The cord's aramid yarn and jacket both have to be clamped onto a brass post, and this part does the clamping. Worst pull is 50 N on the yarn.

From the plug's nose, in mm: the post has three ridges, 2.9 across and 0.6 long, ending at 20.8, 22.2 and 23.6, with 2.4 grooves between. Behind them is a 2.1 stem to 27.5. About 0.44 mm² of yarn lies over the ridges. The jacket, with yarn under it, surrounds the stem from 24.4; its wall there is about 0.5 before clamping.

Your front end must also stop a collar whose rear face is at 19.0 and whose hole is 3.2. You are threaded over the 3.0 cord before its end is stripped, and an elastic boot goes over you afterwards. It is closed by hand press, one stroke, 1.2 million times a year.

A soft, thin wall closes in one stroke and stays closed, so this is aluminium 3003 tube, 4.0 x 0.4 mm, sawn to length, deburred and annealed before use. The 3.2 mm bore passes over the 3.0 mm cord.

It runs from 19.0 to 27.5 mm. The first 0.6 mm stays uncrimped at 4.0 mm across, so it overlaps the collar's hole by 0.4 mm all round and holds the collar on.

A stepped die closes the rest. Over the ridges the bore becomes 3.0 mm, which leaves 0.46 mm² for the 0.44 mm² of yarn. Between the ridges it is dented to 2.7 mm, so the yarn has to bend round each edge and can't pull straight out. The tail closes to 2.8 mm and squeezes the jacket to 0.35 mm on the stem, which holds it against twist.

The model, in CadQuery:

```python
"""Crimp sleeve. One stepped die closes its barrel on the yarn and its tail on the jacket."""

from math import sqrt
import cadquery as cq

COLLAR_END = 19.0
POST_END = 27.5
RIDGES = 3
RIDGE_L = 0.6
RIDGE_PITCH = 1.4
RIDGE_END = 23.6
SLEEVE_D, SLEEVE_BORE, SLEEVE_END = 4.0, 3.2, POST_END
CRIMP_X, CRIMP_BORE, DENT_BORE, CRIMP_LEAD = 19.9, 3.0, 2.7, 0.3  # leaves 0.46 mm2 over the ridges for 0.44 mm2 of aramid
JACKET_X, TAIL_BORE = 24.4, 2.8  # the second crimp squeezes jacket and yarn from 0.5 to 0.35 on the post's stem


def turned(*corners):
    """A round shape along x, from the corners (x, diameter) of its half section."""
    return (
        cq.Workplane("XY")
        .polyline([(x, d / 2) for x, d in corners])
        .close()
        .revolve(360, (0, 0, 0), (1, 0, 0))
    )


def crimp():
    """The sleeve's bore as crimped on the yarn, as (x, diameter): tight on the post's ridges and dented between them."""
    corners, groove = [(CRIMP_X, CRIMP_BORE)], RIDGE_PITCH - RIDGE_L
    for k in range(RIDGES - 1, 0, -1):
        x = RIDGE_END - k * RIDGE_PITCH
        corners += [(x, CRIMP_BORE), (x + groove / 2, DENT_BORE), (x + groove, CRIMP_BORE)]
    return [*corners, (RIDGE_END, CRIMP_BORE)]


def sleeve_outside(bore):
    """The sleeve's wall keeps its section as it is crimped."""
    return sqrt(bore**2 + SLEEVE_D**2 - SLEEVE_BORE**2)


inside = [(COLLAR_END, SLEEVE_BORE), (CRIMP_X - CRIMP_LEAD, SLEEVE_BORE), *crimp(), (JACKET_X, TAIL_BORE), (SLEEVE_END, TAIL_BORE)]

result = turned(*inside, *[(x, sleeve_outside(d)) for x, d in inside[::-1]])
```
